This is the vertical pivot that holds a caster to a floor jack. From the bottom up it passes through a 4 mm fork roof and two 5 mm ball races spaced 4.5 mm apart, all with 16 mm holes, and then through a 12.5 mm hole in a 5 mm bracket, where an M12 nut 10.8 mm high and a 2.5 mm spring washer hold it. The fork must swivel freely after the nut is tight. The wheel's tread passes 8.5 mm below the fork roof, between legs 34 mm apart, and is already fitted when the nut is run down. The balls carry the jack's load, up to 6.5 kN at 18 mm from the axis on a ball circle of 18.5 mm radius. The stem therefore only centres the caster and holds it up when the jack is lifted. Wet floors are usual; 8,000 a year.

The nut must clamp something other than the bearing, so this is a shoulder bolt. Fork, races and gap add up to 18.5 mm. The shoulder is 18.8 mm long and seats on the bracket, which leaves 0.3 mm for the fork to turn. At 15.75 mm it runs freely in the 16 mm holes and is too large for the bracket's 12.5 mm hole.

The load falls just inside the ball circle, so it doesn't pry on the stem, and cold-heading steel 23MnB4 is ample. The blank is headed and zinc-plated against the wet.

The hexagon head is 22 mm across flats, which covers the fork's hole by 3 mm all round. It is only 5 mm high, to clear the tread. With the wheel in place no spanner reaches it, so the threaded tip has a slot 2 mm wide and 3 deep, and a screwdriver holds the stem while the nut is tightened. The 20 mm thread starts with a relief, so the shoulder seats squarely on the bracket.

The model, in CadQuery:

```python
"""Caster stem. A screwdriver in its tip holds it while the nut is run down."""

from math import sqrt
import cadquery as cq

BRACKET_Z = 88
BRACKET_T = 5
RACE_T = 5
RACE_GAP = 4.5
STEM_D = 16
FORK_T = 4
FORK_Z = BRACKET_Z - BRACKET_T - 2 * RACE_T - RACE_GAP


def make_shoulder_bolt(head, shoulder, thread):
    """Each is (size, length), the hexagon across flats, the thread with its pitch; the shoulder ends at z = 0 and the thread points up."""
    shank = (
        cq.Workplane("XY", origin=(0, 0, -shoulder[1]))
        .circle(shoulder[0] / 2)
        .extrude(shoulder[1])
        .faces(">Z")
        .workplane()
        .circle((thread[0] - 0.65 * thread[2]) / 2)
        .extrude(thread[2])
        .faces(">Z")
        .workplane()
        .circle(thread[0] / 2)
        .extrude(thread[1] - thread[2])
        .faces(">Z")
        .edges()
        .chamfer(1)
    )
    return (
        make_hexagon(*head)
        .rotate((0, 0, 0), (1, 0, 0), 180)
        .translate((0, 0, -shoulder[1]))
        .union(shank)
    )


CASTER_STEM = (22, 5), (STEM_D - 0.25, BRACKET_Z - BRACKET_T - FORK_Z + FORK_T + 0.3), (12, 20, 1.75)
STEM_SLOT = (2, 3)


def make_hexagon(flats, height):
    corner = flats / sqrt(3)
    corner_cut = (
        cq.Workplane("XZ")
        .polyline([
            (flats / 2, height),
            (corner + 1, height - (corner + 1 - flats / 2) * 0.6),
            (corner + 1, height),
        ])
        .close()
        .revolve(360, (0, 0, 0), (0, 1, 0))
    )
    return cq.Workplane("XY").polygon(6, 2 * corner).extrude(height).cut(corner_cut)


slot = cq.Workplane("XY", origin=(0, 0, CASTER_STEM[2][1])).box(STEM_D, STEM_SLOT[0], 2 * STEM_SLOT[1])

result = make_shoulder_bolt(*CASTER_STEM).cut(slot)
```
